We need a piece to hang the belt's idler from the bar above it and let it slide for tension. Take the idler's axis at the belt's mid-height as datum: x outward along the belt, y to the rear, z up.

The idler turns on a sleeve with a 4 mm bore whose top is at z 5; its screw comes from below. The bar's underside is at z 18. It has two slots, 4.5 wide and parallel to x, centred at (-2, 18) and (18, 18), and M4 screws come down through them. The take-up is 3 mm either way. The belt pulls the idler inward with up to 100 N.

Room is short: a side plate at x 30, a rear panel at y 29, and passing screw heads at y -7.8. It is dry in there. We need thirty a year.

Sleeve top to bar underside is 13 mm, so the block is 13 thick. That is ample thread for M4 in aluminium, and no nuts are needed where no spanner reaches. I mill it from 6061 plate.

The outline runs from x -10 to 26 and from y -6 to 28. Slid fully outward it still clears the side plate by 1 mm, and it keeps 1 mm to the rear panel and 1.8 to the passing heads.

Three M4 threads go right through: one on the idler's axis, two under the bar's slots. The belt pulls 18 mm in front of the locking screws, so 100 N tries to turn the block with 1.8 N m. With the screws 20 apart that is 90 N at each, across the belt. Each also takes half the direct pull, 50 N along the belt. Together that is 103 N at each, which their clamping friction holds. The wide flat top keeps the idler's axis upright.

CAD program (OpenSCAD, mm):

```openscad
// Idler block. x and y are as in the brief; z = 0 is the block's underside, 5 above the brief's datum.

$fn = 96;
eps = 0.01;

TIE_SIZE = [30, 20];
TIE_TOP = 62;
IDLER_L = 10;
X_BELT_Z = 24;
IDLER_BLOCK = [[-10, 26], [-6, 28]];
IDLER_BLOCK_SCREWS = [[-2, 18], [18, 18]];

// A box between three pairs of limits.
module slab(x, y, z) {
    translate([min(x), min(y), min(z)])
        cube([abs(x[1] - x[0]), abs(y[1] - y[0]), abs(z[1] - z[0])]);
}

// Holes up through a slab that stands on z = 0.
module hole(spots, d, depth) {
    for (spot = spots)
        translate([spot[0], spot[1], -eps])
            cylinder(d = d, h = depth + 2 * eps);
}

height = TIE_TOP - TIE_SIZE[1] - X_BELT_Z - IDLER_L / 2;

difference() {
    slab(IDLER_BLOCK[0], IDLER_BLOCK[1], [0, height]);
    hole(concat([[0, 0]], IDLER_BLOCK_SCREWS), 4, height);
}
```
